The control end of an indoor machine cabinet needs a cover that one person can take off for service, 60 a year. Taking y from the centre line, z from the ground and depth from the cover's front plane, it closes the opening between posts at y ±420, from the floor at z 87 to another panel at z 1,068, except for a drain recess that takes the corner from y −200 to −420 up to z 260; the controls behind it, which must stay in reach, span y 22 to 172 and z 940 to 995, with a rotary switch at the y 22 end. Sheet lips 1.5 mm behind the front plane accept ST4.8 tapping screws at y ±405, z 965 and at y −405, z 275, and two screw heads, 8.5 mm across and 5 mm high, stand on the floor at y −100 and 320, 14 mm deep. The recess's side wall starts 20 mm deep and has a flange on the floor, which reaches y −174.5.

I use 1.5 mm steel, laser cut, folded and powder coated: about 10 kg, which one person can lift. It measures 838 × 979 mm, with the corner cut away for the drain recess, and 18 mm returns stiffen its edges.

Three screws hold three corners. The recess leaves the foot without a screw, so the foot stands over the two screw heads. Their holes are 10 mm, wider than the 8.5 mm heads, because the panel comes down tipped. At 14 mm depth such a hole would break out of an 18 mm return, so the foot is 24 mm deep there. To remove the panel, one takes out the screws, tips the top outward and lifts.

The window runs from y −19 to 181 and z 931 to 1,009. That leaves 41 mm beside the switch for fingers.

CAD program (CadQuery, mm):

```python
"""Front panel. Tips out at the top once its screws are out, and lifts off two screw heads.

Drawn as seen from outside: x is the brief's y reversed, y = 0 is at the brief's z 576.5,
and depth runs toward -z from the front plane at z = 0.
"""

from math import copysign, sqrt
import cadquery as cq

HALF = 500  # half the base's width
SKIN = 1.5
BEND = 3
ROUND, RELIEF = BEND + SKIN, BEND + 2 * SKIN  # from a panel's folded edge to its flat, and to the end of the next flange
FLOOR_Z = 87
POST_END = 80
SPLIT_Z = 1067
RETURN, PEG_IN, PEG_END, PEG_HOLE = 24, 14, 100, 9.5
NICHE_Y = -200
NICHE_Z = 260
NICHE_SCREW_Z = 275
WINDOW_Y, WINDOW_Z, FRONT_SCREW_Y, FRONT_SCREW_Z = (-19, 181), (931, 1009), 405, 965
CLEAR = 5.5

END_Y = HALF - POST_END
PEGS = [(-y, -PEG_IN) for y in (NICHE_Y + PEG_END, END_Y - PEG_END)]  # under the front panel


def mid(span):
    return (span[0] + span[1]) / 2


def size(span):
    return span[1] - span[0]


FRONT_Z = (FLOOR_Z, SPLIT_Z - 1)
SCREWS = [(-s * FRONT_SCREW_Y, FRONT_SCREW_Z - mid(FRONT_Z)) for s in (-1, 1)]
SCREWS += [(FRONT_SCREW_Y, NICHE_SCREW_Z - mid(FRONT_Z))]


def rim(axis, line, t, depth, span):
    """A flange turned toward -z at an edge of a sheet whose outer face is z = 0."""
    s = copysign(1, line)
    r = BEND + t
    centre = line - s * r
    if axis == "x":
        plane = cq.Workplane("YZ", origin=(span[0], 0, 0))
    else:
        plane = cq.Workplane("XZ", origin=(0, span[1], 0))
    return (
        plane.moveTo(line - s * 5 * t, 0)
        .lineTo(centre, 0)
        .threePointArc((centre + s * r / sqrt(2), -r + r / sqrt(2)), (line, -r))
        .lineTo(line, -depth)
        .lineTo(line - s * t, -depth)
        .lineTo(line - s * t, -r)
        .threePointArc((centre + s * BEND / sqrt(2), -r + BEND / sqrt(2)), (centre, -t))
        .lineTo(line - s * 5 * t, -t)
        .close()
        .extrude(size(span))
    )


def across(width, less=0):
    return -width / 2 + less, width / 2 - less


w, h, notch_x, notch_y = 2 * END_Y - 2, size(FRONT_Z), -NICHE_Y, NICHE_Z - 1 - mid(FRONT_Z)
left, right = across(w, ROUND)
bottom, top = across(h, ROUND)

panel = (
    cq.Workplane("XY")
    .polyline([
        (left, bottom),
        (notch_x - ROUND, bottom),
        (notch_x - ROUND, notch_y),
        (right, notch_y),
        (right, top),
        (left, top),
    ])
    .close()
    .extrude(-SKIN)
    .union(rim("y", -w / 2, SKIN, 18, across(h, RELIEF)))
    .union(rim("y", w / 2, SKIN, 18, (notch_y + ROUND, h / 2 - RELIEF)))
    .union(rim("y", notch_x, SKIN, 18, (-h / 2 + RELIEF, notch_y - ROUND)))
    .union(rim("x", h / 2, SKIN, 18, across(w, RELIEF)))
    .union(rim("x", -h / 2, SKIN, 18, (-w / 2 + RELIEF, notch_x - RELIEF)))
)

# a wider foot for the pegs, clear of the niche
foot_x = (-w / 2 + RELIEF, notch_x - 2 * RETURN)
foot = (
    cq.Workplane("XY", origin=(foot_x[0], -h / 2, -RETURN))
    .box(size(foot_x), SKIN, RETURN - ROUND, centered=False)
)
panel = panel.union(foot)

# wider, as it comes down tipped
peg_holes = (
    cq.Workplane("XZ", origin=(0, -h / 2, 0))
    .pushPoints(PEGS)
    .circle((PEG_HOLE + 0.5) / 2)
    .extrude(2 * SKIN, both=True)
)
window = (
    cq.Workplane("XY")
    .center(-mid(WINDOW_Y), mid(WINDOW_Z) - mid(FRONT_Z))
    .rect(size(WINDOW_Y), size(WINDOW_Z))
    .extrude(2 * SKIN, both=True)
)
screw_holes = (
    cq.Workplane("XY")
    .pushPoints(SCREWS)
    .circle(CLEAR / 2)
    .extrude(2 * SKIN, both=True)
)
panel = panel.cut(peg_holes).cut(window).cut(screw_holes)

result = panel
```
